- Holds slot sensors over a flat plate, so that flags on a turning axis pass through their slots. Four places in the robot need it, one of them with two sensors, one above the other. One design should serve all: 600 a year.
- Datum: the point on the plate under the light beam. x runs outward from the turning axis, y along the flag's travel.
- Plate: two M3 threads at x = 12 and 21 mm, y = -20 mm.
- Sensors: 7 mm thick, 4 g, with their side face at y = -3.5 mm. Each has two holes for M3 screws, 19 mm apart in height, at x = 11.7 mm. The slots' middles lie 18 or 43.75 mm up.
- The flags reach out to x = 4.5 mm and must pass freely. So must a stop pin that turns with them: it is 10 mm thick, its middle lies 31 mm up, and it reaches out to x = 5.5 mm.
- Fixed frame parts begin at x = 34 mm. Beside one of the places a motor begins at x = 29 mm, or at 27 mm while its belt is slack.
- Room air. Two of the places turn with the robot at up to 180°/s. The only other load is a hand on the sensor's plug.

All four places share the same two sensor heights, so one angle bracket with two pairs of threads covers them.

- **Upright leg, 18 mm wide and 58 mm high.** Its threads lie 8.5, 27.5, 34.25 and 53.25 mm up, for a sensor at either height or at both.
- **Threads 4.8 mm off the leg's middle.** The leg then begins at x = 7.5 mm, which is 3 mm outside the flags and 2 mm outside the stop pin, while the sensor still reaches in over the flags.
- **3 mm sheet.** An M3 thread gets six turns, so no nuts are needed behind the leg. An M3 x 10 screw through the 7 mm sensor just fills it.
- **Foot, 22 mm long, turned away from the sensor.** Its two screws stand 16.5 mm from the sensor's face, where a key comes straight down beside the leg.
- **One bend, 3 mm inside radius.** That equals the sheet's thickness, which 304 takes without cracking.

Cut by laser, bent, and tapped in a jig, then tumbled and passivated. The lowest thread's core hole begins only 1.25 mm above the bend, which would pull it out of round, so it isn't cut by laser but drilled in the jig after bending. At 600 a year this needs no press tool.

CAD program (build123d, mm):

```python
"""Sensor bracket. Takes a sensor at either of two heights, or at both.
The origin is the middle of the leg's sensor face, at the plate: x = 16.5, y = -3.5 from the brief's datum."""

from collections import namedtuple
from build123d import *

CLEAR = {2.5: 2.9, 3: 3.4, 4: 4.5, 5: 5.5, 6: 6.6, 8: 9}
FLAG_RISE = 43
FLAG_T = 1.5
VANE_RISE = 17.25
SENSOR_SCREWS = 19
SENSOR_SCREW_X = 11.7
Bracket = namedtuple("Bracket", "t width height foot screw")  # its sheet is as thick as its threads are wide
SENSOR_BRACKET = Bracket(3, 18, 58, 22, (4.5, 16.5))
BRACKET_X = 16.5
DOWN = (Align.CENTER, Align.CENTER, Align.MAX)


def above(points, z):
    """Places on a face that looks up."""
    return [Pos(x, y, z) for x, y in points]


def facing(angle, *points):
    """Places on an upright face that looks along that angle about z; their y is up."""
    return [Pos(*point) * Rot(0, 0, angle + 90) * Rot(90, 0, 0) for point in points]


BRACKET_THREADS = [(SENSOR_SCREW_X - BRACKET_X, rise + FLAG_T / 2 + side * SENSOR_SCREWS / 2) for rise in (VANE_RISE, FLAG_RISE) for side in (-1, 1)]


def foot_holes(bracket):
    return [(side * bracket.screw[0], -bracket.screw[1]) for side in (-1, 1)]


def drill(d, depth):
    Cylinder(d / 2, depth, align=DOWN, mode=Mode.SUBTRACT)


size = SENSOR_BRACKET
threads = BRACKET_THREADS

t = size.t
with BuildPart() as bracket:
    with BuildSketch(Plane.YZ) as profile:
        Polygon((0, 0), (0, size.height), (-t, size.height), (-t, t), (-size.foot, t), (-size.foot, 0), align=None)
        fillet(profile.vertices().sort_by_distance((-t, t, 0))[0], t)
        fillet(profile.vertices().sort_by_distance((0, 0, 0))[0], 2 * t)
    extrude(amount=size.width / 2, both=True)
    with Locations(above(foot_holes(size), t)):
        drill(CLEAR[3], t)
    with Locations(facing(90, *[(x, 0, z) for x, z in threads])):
        drill(t, t)

result = bracket.part
```
